We need the piece that carries a 1.5 kW servo motor on its machine and holds the front bearing. Datum: mounting face, z forward, angles from the horizontal.

- Machine: flange 130 square, 12 thick, corners within 165; four 9 mm holes on a 145 circle at 45°; pilot 110 h7, 3 high. Nothing else may stand in front of z = 0.
- Bearing: 62 outside, z = −7 to −23, stopped at the rear.
- Bearing cover: 90 across, in a recess with its floor at z = −5 and a 64 bore 1.9 deeper for its O-ring; four M4 screws on radius 38 at 45°. It stands 0.3 off that floor and clamps the bearing's outer ring.
- Frame: face at z = −18, socket 122 across and 5 deep, M5 threads on radius 68 at 60°, 150°, 240° and 330°.
- Coil ends: behind z = −15, outside a twelve-sided space 83.5 across flats with a corner at 45°, up to radius 56. The rotor core starts at z = −26.

Loads: 1,930 N across the bearing, 490 N thrust, 21.5 N m. Coolant spray outside. 20,000 a year.

A 12 mm flange is too thick to cast soundly under pressure, so this is a gravity die casting in A356, with 1.2 mm left for turning. Pilot, cover recess and bearing bore are turned from the same side, which keeps the shaft true to the machine.

The M5 screws to the frame must go in from the front, where nothing may stand proud. Each gets a notch 13 wide and 8.5 deep; head and lock washer take 6.6 mm, so they stay 1.9 mm below the face.

Under the cover's recess the metal thins to a 4.5 mm wall. Eight ribs, 3 mm thick at their tips, tie the bearing hub to the rim and stop at z = −12.5, short of the coil ends. The hub is 72 mm across, about 5 mm of wall round the bearing, and ends in a 2 mm lip that stops the outer ring. A 4.5 mm spigot with an O-ring groove centres and seals the frame.

The model, in CadQuery:

```python
"""Front bracket."""

import math
import cadquery as cq

FRONT_STOCK = 1.2
DRAFT = 1
CORE_DRAFT = 2
LEAD = 0.5
SLIP = 0.04  # comes off the spigot's diameter
PITCH = {2.5: 0.45, 3: 0.5, 4: 0.7, 5: 0.8}
CLEAR = {2.5: 2.9, 3: 3.4, 4: 4.5, 5: 5.3}
GROOVE_W = 2
GROOVE_DEEP = 1.15
GROOVE_AT = 1
FLANGE, FLANGE_T, FLANGE_CORNERS = 130, 12, 165
MOUNT_CIRCLE, MOUNT_HOLE = 145, 9  # for M8 socket screws
PILOT_D, PILOT_H = 110, 3  # 110 h7
FRONT_L = 18
SCOOP = 42.5
SCOOP_R = 12
EDGE_R = 1
SPIGOT_D = 122
SPIGOT_BORE = 116.5
SPIGOT_L = 4.5
BOLT_R, BOLT_ANGLE = 68, 60  # bolts in four of the eight lobes
LOBE_DEEP = 12.5
NOTCH_W, NOTCH_DEEP, EAR_R, FLANGE_EDGE_R, EAR_BLEND = 13, 8.5, 3, 2.5, 1
FRONT_WALL, FRONT_HUB_D, FRONT_LIP_D, FRONT_LIP_T = 4.5, 72, 55, 2
FRONT_RIB_T, FRONT_RIB_END, FRONT_BOSS_D, FRONT_BOSS_END, FRONT_LOBE_CORE = 3, 12.5, 9, 16, 7
CAP_D = 90
CAP_T = 7.7
CAP_NOSE = 2.3
CAP_NIP = 0.3  # the cover stands this far off the bracket, so its screws clamp the bearing's outer ring
CAP_SCREW_R = 38
CAP_THREAD = 7.2
CAP_RING_D = 64
CAP_RING_DEEP = 1.9
CAP_LEAD = 0.3
CAP_FLOOR_AT = PILOT_H - CAP_T - CAP_NIP
STACK_AT = -26
FRONT_BEARING = (30, 62, 16)
FRONT_BEARING_AT = PILOT_H - CAP_T - CAP_NOSE


def tan(degrees):
    return math.tan(math.radians(degrees))


def polar(radius, degrees):
    return radius * math.cos(math.radians(degrees)), radius * math.sin(math.radians(degrees))


def circle_of(radius, first, count=4):
    return [polar(radius, first + 360 * k / count) for k in range(count)]


def level(z):
    return cq.Workplane("XY", origin=(0, 0, z))


def outline(points):
    """A closed outline through (x, y) corners; a third number rounds that corner."""
    flat = cq.Sketch().polygon([p[:2] for p in [*points, points[0]]])
    for radius in sorted({p[2] for p in points if len(p) == 3}):
        corners = [p[:2] for p in points if p[2:] == (radius,)]
        flat = (
            flat.vertices()
            .filter(lambda v: any(math.dist((v.X, v.Y), c) < 1e-6 for c in corners))
            .fillet(radius)
            .reset()
        )
    return flat


def turned(points):
    """Half a section, as (radius, z) corners, revolved about Z."""
    return cq.Workplane("XZ").placeSketch(outline(points)).revolve(360, (0, 0, 0), (0, 1, 0))


def spigot(d, z, way):
    """Corners of a spigot with its O-ring groove, from its root at z to its end."""
    r, floor = (d - SLIP) / 2, d / 2 - GROOVE_DEEP
    steps = [(r, 0), (r, GROOVE_AT), (floor, GROOVE_AT), (floor, GROOVE_AT + GROOVE_W), (r, GROOVE_AT + GROOVE_W), (r, SPIGOT_L - LEAD), (r - LEAD, SPIGOT_L)]
    return [(radius, z + way * s) for radius, s in steps]


def drilled_depth(d, thread):
    return round(thread + 1.5 * PITCH[d] + 0.1, 1)


def tapped_hole(d, thread):
    """A blind tapped hole from z = 0 down, with its drill's run-out and point."""
    core, deep = (d - PITCH[d]) / 2, drilled_depth(d, thread)
    return turned([(0, 0), (d / 2, 0), (d / 2, -thread), (core, -thread), (core, -deep), (0, -deep - core / tan(70))])


def core_pin(d, deep):
    """A cored hole from z = 0 up."""
    return turned([(0, 0), (d / 2, 0), (d / 2 - deep * tan(CORE_DRAFT), deep, 0.8), (0, deep)])


def at_each(tool, places, z):
    """Copies of a tool at (x, y) places, at height z."""
    shape = tool.val()
    return level(z).pushPoints(places).eachpoint(lambda loc: shape.moved(loc), True)


def body_corners(across, inset=0):
    """The square with hollowed corners behind the flange, drawn in by inset all round."""
    half, scoop, corners = across / 2 - inset, SCOOP - inset, []
    edge_r, scoop_r = EDGE_R - inset, SCOOP_R + inset
    for turn in (1, 1j, -1, -1j):
        for x, y, r in ((half, scoop, edge_r), (scoop, scoop, scoop_r), (scoop, half, edge_r)):
            corner = complex(x, y) * turn
            corners.append((corner.real, corner.imag, r))
    return corners


def notch(place, way, width, z, deep):
    """A round-ended notch about a screw, open in the direction way, narrowing from z down."""
    dx, dy = polar(width, way)
    inset = deep * tan(CORE_DRAFT)
    return (
        cq.Workplane("XY", origin=(place[0] + dx, place[1] + dy, z))
        .slot2D(3 * width, width, way)
        .workplane(offset=-deep)
        .slot2D(3 * width - 2 * inset, width - 2 * inset, way)
        .loft()
    )


BOLTS = circle_of(BOLT_R, BOLT_ANGLE)
MOUNT_HOLES = circle_of(MOUNT_CIRCLE / 2, 45)
CAP_SCREWS = circle_of(CAP_SCREW_R, 45)
REACH = FLANGE_CORNERS / 2 + 5  # a radius beyond the flange's corners


def front_lobes(parting, joint):
    """The body behind the flange, blended into the back of the ears; each blend runs out toward the flange's edge."""
    body = (
        level(parting)
        .placeSketch(
            outline(body_corners(FLANGE)),
            outline(body_corners(FLANGE, (parting - joint) * tan(DRAFT))).moved(cq.Location((0, 0, joint - parting))),
        )
        .loft()
    )
    root = cq.selectors.BoxSelector(
        (-FLANGE / 2 - 1, -FLANGE / 2 - 1, parting - 0.1), (FLANGE / 2 + 1, FLANGE / 2 + 1, parting + 0.1), boundingbox=True
    )
    run_out = level(parting).rect(FLANGE - 2.5 * EDGE_R, FLANGE - 2.5 * EDGE_R).extrude(-2 * EAR_BLEND, taper=45)
    return level(parting).circle(REACH).extrude(1).union(body).edges(root).fillet(EAR_BLEND).intersect(run_out).union(body)


def front_bracket_casting():
    """z = 0 is the mounting face; the die parts at the back of the flange, which is too thick to be cast under pressure."""
    parting, joint = -FLANGE_T, -FRONT_L - FRONT_STOCK
    seat = FRONT_BEARING_AT - FRONT_BEARING[2]
    hub_end, spigot_end, web = seat - FRONT_LIP_T, joint - SPIGOT_L, CAP_FLOOR_AT - FRONT_WALL
    hub, rim, recess, bore = FRONT_HUB_D / 2, SPIGOT_BORE / 2, CAP_D / 2, FRONT_BEARING[1] / 2
    plate = cq.Sketch().rect(FLANGE, FLANGE).circle(FLANGE_CORNERS / 2, mode="i").vertices().fillet(EAR_R).reset()
    casting = (
        level(parting)
        .placeSketch(plate)
        .extrude(FLANGE_T + FRONT_STOCK, taper=DRAFT)
        .faces(">Z")
        .edges()
        .fillet(FLANGE_EDGE_R)
        .union(front_lobes(parting, joint))
    )
    casting = casting.union(turned([
        (0, PILOT_H + FRONT_STOCK), (PILOT_D / 2 + FRONT_STOCK, PILOT_H + FRONT_STOCK), (PILOT_D / 2 + FRONT_STOCK + 0.2, 0), (SPIGOT_D / 2 + FRONT_STOCK + 0.2, joint + 1),
        (SPIGOT_D / 2 + FRONT_STOCK, spigot_end), (hub, spigot_end), (hub, hub_end), (0, hub_end)]))
    # the room for the coil ends
    casting = casting.cut(turned([
        (rim + 0.1, hub_end - 1), (rim - 0.7, -FRONT_WALL, 2), (recess + FRONT_WALL, -FRONT_WALL, 2), (recess + FRONT_WALL - 0.3, web, 2),
        (hub + 0.1, web, 2), (hub - 0.5, hub_end - 1)]))
    casting = casting.union(
        level(-FRONT_WALL + 1)
        .polarArray((hub + rim) / 2, 0, 360, 8)
        .rect(rim - hub + 4, FRONT_RIB_T + 0.6)
        .extrude(FRONT_WALL - 1 - FRONT_RIB_END, taper=CORE_DRAFT)
    )
    casting = casting.union(
        level(web + 1).pushPoints(CAP_SCREWS).circle(FRONT_BOSS_D / 2 + 0.3).extrude(-FRONT_BOSS_END - web - 1, taper=CORE_DRAFT)
    )
    # the recess for the bearing cover, and the bearing's bore
    casting = casting.cut(turned([
        (0, PILOT_H + 2), (recess - FRONT_STOCK + 0.05, PILOT_H + 2), (recess - FRONT_STOCK - 0.3, CAP_FLOOR_AT + FRONT_STOCK, 0.8), (bore - FRONT_STOCK + 0.1, CAP_FLOOR_AT + FRONT_STOCK),
        (bore - FRONT_STOCK - 0.35, seat + FRONT_STOCK, 0.8), (FRONT_LIP_D / 2 - FRONT_STOCK + 0.1, seat + FRONT_STOCK), (FRONT_LIP_D / 2 - FRONT_STOCK - 0.1, hub_end), (0, hub_end)]))
    for k, bolt in enumerate(BOLTS):
        casting = casting.cut(notch(bolt, 90 * (k + 1), NOTCH_W, FRONT_STOCK, NOTCH_DEEP + FRONT_STOCK))
    casting = casting.cut(
        level(FRONT_STOCK).pushPoints(MOUNT_HOLES).circle(MOUNT_HOLE / 2 - 1).extrude(parting - FRONT_STOCK, taper=CORE_DRAFT)
    )
    return casting.cut(at_each(core_pin(FRONT_LOBE_CORE, LOBE_DEEP + 2), circle_of(BOLT_R - 1, 90 - BOLT_ANGLE), joint))


FRONT_FACE = [(REACH, 0), (PILOT_D / 2 - 0.01, 0), (PILOT_D / 2 - 0.01, PILOT_H - LEAD), (PILOT_D / 2 - LEAD, PILOT_H)]
FRONT_BORE = [(CAP_D / 2 + LEAD, PILOT_H), (CAP_D / 2, PILOT_H - 2 * LEAD), (CAP_D / 2, CAP_FLOOR_AT), (CAP_RING_D / 2 + CAP_LEAD, CAP_FLOOR_AT),
              (CAP_RING_D / 2, CAP_FLOOR_AT - CAP_LEAD), (CAP_RING_D / 2, CAP_FLOOR_AT - CAP_RING_DEEP), (FRONT_BEARING[1] / 2 + CAP_LEAD, CAP_FLOOR_AT - CAP_RING_DEEP),
              (FRONT_BEARING[1] / 2, CAP_FLOOR_AT - CAP_RING_DEEP - CAP_LEAD), (FRONT_BEARING[1] / 2, FRONT_BEARING_AT - FRONT_BEARING[2]),
              (FRONT_LIP_D / 2, FRONT_BEARING_AT - FRONT_BEARING[2]), (FRONT_LIP_D / 2, STACK_AT)]

bracket = (
    front_bracket_casting()
    .cut(turned([*FRONT_FACE, *FRONT_BORE, (0, STACK_AT), (0, PILOT_H + 2), (REACH, PILOT_H + 2)]))
    .cut(turned([(REACH, -FRONT_L), *spigot(SPIGOT_D, -FRONT_L, -1), (SPIGOT_BORE / 2 - 2, -FRONT_L - SPIGOT_L), (SPIGOT_BORE / 2 - 2, STACK_AT), (REACH, STACK_AT)]))
    .cut(level(0).pushPoints(MOUNT_HOLES).circle(MOUNT_HOLE / 2).extrude(-FLANGE_T - 1))
    .cut(level(-NOTCH_DEEP).pushPoints(BOLTS).circle(CLEAR[5] / 2).extrude(-FRONT_L))
    .cut(at_each(tapped_hole(4, CAP_THREAD), CAP_SCREWS, CAP_FLOOR_AT))
)

result = bracket
```
